Every rescue robot we build goes to a single customer, and it needs a flat blank on its nose that can be marked for that order. The blank lies on a painted aluminium lid of 88 × 140 mm, whose four M4 screws stand 36 and 62 mm from the lid's centre, with heads 7.6 mm across that must stay free for service. It carries no load, but sees rain, mud and hosing, and must have no corner that catches a glove. It must also keep water out of two unused M3 holes that go through the lid into the hull, both 17 mm to one side of the lid's centre, and 10 and 35 mm from it towards one end. Twelve are needed a year.

The screw heads leave 64.4 mm between their two long rows, so I make the blank 64 mm wide. At 104 mm long it ends 6 mm short of the heads, and a driver reaches all four screws.

It is laser-cut from 1 mm 5052 sheet, which stays flat and stands hardly proud of the lid. The corners are rounded to 2 mm, and tumbling takes off the sharp edges. The plate is glued on: 64 × 104 mm gives some 6,650 mm² of bond for a part without load, and it also closes two unused M3 holes in the lid. The face is left bare and plain, ready for each customer's marking.

CAD program (build123d, mm):

```python
"""Name plate."""

import math
from build123d import *

CLEARANCE = {3: 3.4, 4: 4.5, 5: 5.5, 6: 6.6, 8: 9, 10: 11, 12: 13.5}
WAYS = {"+X": (1, 0, 0), "-X": (-1, 0, 0), "+Y": (0, 1, 0), "-Y": (0, -1, 0), "+Z": (0, 0, 1), "-Z": (0, 0, -1)}


def spot(point, level, axis):
    u, v = point
    return {"X": (level, u, v), "Y": (u, level, v), "Z": (u, v, level)}[axis[-1]]


def facing(way, at=(0, 0, 0), x=None):
    """A place at a point, with its z axis along the way."""
    x = x or ("+Y" if way[-1] == "X" else "+X")
    return Plane(at, x_dir=WAYS.get(x, x), z_dir=WAYS.get(way, way)).location


def outline(*points):
    """A polygon; a third number rounds that corner."""
    with BuildSketch(mode=Mode.PRIVATE) as sketch:
        flat = [p[:2] for p in points]
        Polygon(*(flat if turning(flat) > 0 else flat[::-1]), align=None)
        for u, v, radius in (p for p in points if len(p) == 3 and p[2]):
            fillet(sketch.vertices().sort_by_distance((u, v, 0))[0], radius)
    return sketch.sketch


def turning(points):
    return sum(a[0] * b[1] - a[1] * b[0] for a, b in zip(points, [*points[1:], points[0]]))


def rect(u0, u1, v0, v1, r=0):
    return outline((u0, v0, r), (u1, v0, r), (u1, v1, r), (u0, v1, r))


def pad(sketch, start, end, axis="Z", mode=Mode.ADD):
    plane = {"X": Plane.YZ.offset(start), "Y": Plane.XZ.offset(-start), "Z": Plane.XY.offset(start)}[axis]
    extrude(plane * sketch, amount=end - start, dir=WAYS["+" + axis], mode=mode)


def spun(profile, edge=0):
    """The solid of a (diameter, z) profile about z, its square outside corners chamfered."""
    points = [Vector(d / 2, z) for d, z in profile]
    sense, broken = math.copysign(1, turning(profile)), []
    for before, here, after in zip([points[-1], *points], points, [*points[1:], points[0]]):
        a, b = here - before, after - here
        square = a.normalized().cross(b.normalized()).Z * sense > 0.99
        if edge and here.X and square and min(a.length, b.length) > 2.4 * edge:
            broken += [here - a.normalized() * edge, here + b.normalized() * edge]
        else:
            broken.append(here)
    return revolve(Plane.XZ * outline(*((p.X, p.Y) for p in broken)), Axis.Z, mode=Mode.PRIVATE)


def steps(start, *sizes):
    """Profile points from a z and (diameter, z at which it ends) in turn."""
    starts = [start, *(z for _, z in sizes)]
    return [point for (d, end), begin in zip(sizes, starts) for point in ((d, begin), (d, end))]


def sink(points, profile, level, way):
    """Holes of a (diameter, depth) profile into the face at that level, which looks that way."""
    tool = spun([(0, 0), *((d, -deep) for d, deep in profile), (0, -profile[-1][1])])
    if points:
        add([facing(way, spot(p, level, way)) * tool for p in points], mode=Mode.SUBTRACT)


def drill(points, d, deep, level, way="+Z"):
    sink(points, steps(0, (d, deep)), level, way)


def tap(points, m, deep, level, way="+Z"):
    drill(points, m, deep, level, way)


def countersink(points, m, deep, level, way="+Z"):
    sink(points, [(2.24 * m, 0), (CLEARANCE[m], (2.24 * m - CLEARANCE[m]) / 2), (CLEARANCE[m], deep)], level, way)


sketch = rect(-32, 32, -52, 52, 2)
t = 1
holes = ()
tapped = ()
sunk = ()

with BuildPart() as piece:
    pad(sketch, 0, t)
    for points, d in holes:
        drill(points, d, t, t)
    for points, m in tapped:
        tap(points, m, t, t)
    for points, m in sunk:
        countersink(points, m, t, t)

result = piece.part
```
